Twenty of these a year carry the drive out of a buggy's differentials to swinging half shafts. Lengths run inward from the centre of the half shaft's ball.

- The half shaft has a 6 mm ball with a 2 × 11 mm cross pin, and swings up to 19° here. Its other end runs in a cup that bends to 36°; one set of cutters should serve both sockets.
- The stem turns in a 5 mm bore, in plastic or bronze, that starts at 7 mm.
- A gear with a 4 mm hexagon hole sits on the stem's end, its back at 13.45 mm and its front at 16 mm.
- The gearbox wall leaves a 13 mm hole round the piece.
- Torque reaches 0.7 N·m when the motor stalls against one axle.

The torque comes in through a small hexagon and goes out through slots into a pin, so the piece is steel. It is turned in one with its stem, then slotted, and the hexagon is milled.

The cup is 11 mm across, as long as the pin, and clears the wall's hole by 1 mm all round. Its 6.2 mm socket gives the ball 0.1 mm a side. The mouth flares at 36°, as the other cup needs; 19° would do here, but a second cutter would gain nothing. The 2.2 mm slots run deeper at the outside, where the tilted pin's ends swing furthest.

The cup's back stops at 6.8 mm, 0.2 mm short of the bore it must not rub on. The stem is 4.96 mm for running play. The hexagon is 4.03 mm, a press fit in the gear, and is the weakest section: 705 / (0.188 × 4.03³) = 57 MPa.

The part in FreeCAD (millimetres):

```python
"""Output cup."""

from math import cos, radians, sin, tan

import FreeCAD as App
import Part
from FreeCAD import Vector

LEAD = 0.3
SHAFT_Z = 58
SIDE_TEETH = 12
PLANET_TEETH = 8
END_FLOAT = 0.05
FIT = 0.04
CASE_ROOM = 7.6
SIDE_GEAR = (SIDE_TEETH, PLANET_TEETH, 0.08, 5.5, 7.8, CASE_ROOM - END_FLOAT)
SIDE_FLOOR = 5
SIDE_HEX = 4
CUP_D, CUP_BORE, CUP_MOUTH, CUP_FLOOR, CUP_SLOT = 11, 6.2, 3.8, 3.1, 2.2  # mouth and floor from the ball's centre
CUP_THROAT, CUP_BEND, CUP_NOTCH = 2, 36, (2.6, 4.1)  # bent so far, the neck clears the flare and both ends of the pin stay in their slots
OUTPUT_D = 5
OUTPUT_SHOULDER = 14.2
BONE_IN = (21, SHAFT_Z)
BOTH = (1, -1)


def block(x, y, z):
    """A box; each size is (from, to), or a width about zero."""
    spans = [s if isinstance(s, tuple) else (-s / 2, s / 2) for s in (x, y, z)]
    return Part.makeBox(*(b - a for a, b in spans), Vector(*(a for a, b in spans)))


def outline(corners):
    return Part.Face(Part.makePolygon([*corners, corners[0]]))


def bar(a, b, width):
    """A strip with round ends about a and b."""
    a, b = Vector(*a, 0), Vector(*b, 0)
    along = (b - a).normalize() * (width / 2)
    side = Vector(-along.y, along.x, 0)
    return Part.Face(Part.Wire([
        Part.Arc(a + side, a - along, a - side).toShape(),
        Part.LineSegment(a - side, b - side).toShape(),
        Part.Arc(b - side, b + along, b + side).toShape(),
        Part.LineSegment(b + side, a + side).toShape(),
    ]))


def hexagon(flats, turn=30):
    r = flats / 2 / cos(radians(30))
    angles = [radians(turn + 60 * i) for i in range(6)]
    return outline([Vector(r * cos(t), r * sin(t), 0) for t in angles])


def plate(face, span):
    """Extrudes a face that lies in XY over a span along z."""
    a, b = span
    return face.translated(Vector(0, 0, a)).extrude(Vector(0, 0, b - a))


def turned(profile):
    """Revolves (radius, z) corners about z."""
    face = outline([Vector(r, 0, z) for r, z in profile])
    return face.revolve(Vector(0, 0, 0), Vector(0, 0, 1), 360)


def closed(profile):
    return [(0, profile[0][1]), *profile, (0, profile[-1][1])]


OUTPUT_BACK, OUTPUT_STOP, OUTPUT_END = (BONE_IN[0] - y for y in (OUTPUT_SHOULDER, SIDE_GEAR[-1], SIDE_FLOOR - LEAD))
OUTPUT_R, OUTPUT_HEX = (OUTPUT_D - FIT) / 2, SIDE_HEX + 0.03
OUTPUT_PROFILE = [(CUP_D / 2, -CUP_MOUTH), (CUP_D / 2, OUTPUT_BACK), (OUTPUT_R, OUTPUT_BACK), (OUTPUT_R, OUTPUT_END - 0.8), (OUTPUT_R - 0.8, OUTPUT_END)]
BALL_SOCKET = [(CUP_BORE / 2 + (CUP_MOUTH - CUP_THROAT) * tan(radians(CUP_BEND)), -CUP_MOUTH), (CUP_BORE / 2, -CUP_THROAT), (CUP_BORE / 2, CUP_FLOOR)]


def slotted_cup(profile, socket):
    body = turned(closed(profile))
    body = body.cut(turned(closed(socket)))
    body = body.cut(block(CUP_D + 1, CUP_SLOT, (-CUP_MOUTH, socket[-1][1])))
    for s in BOTH:
        body = body.cut(plate(bar((s * CUP_NOTCH[0], 0), (s * CUP_D, 0), CUP_SLOT), (0, CUP_NOTCH[1])))
    return body


cup = slotted_cup(OUTPUT_PROFILE, BALL_SOCKET)
ring = Part.makeCylinder(OUTPUT_D, OUTPUT_END - OUTPUT_STOP, Vector(0, 0, OUTPUT_STOP))
ring = ring.cut(plate(hexagon(OUTPUT_HEX, 0), (OUTPUT_STOP, OUTPUT_END)))
cup = cup.cut(ring)

result = cup.removeSplitter()
Part.show(result)
```
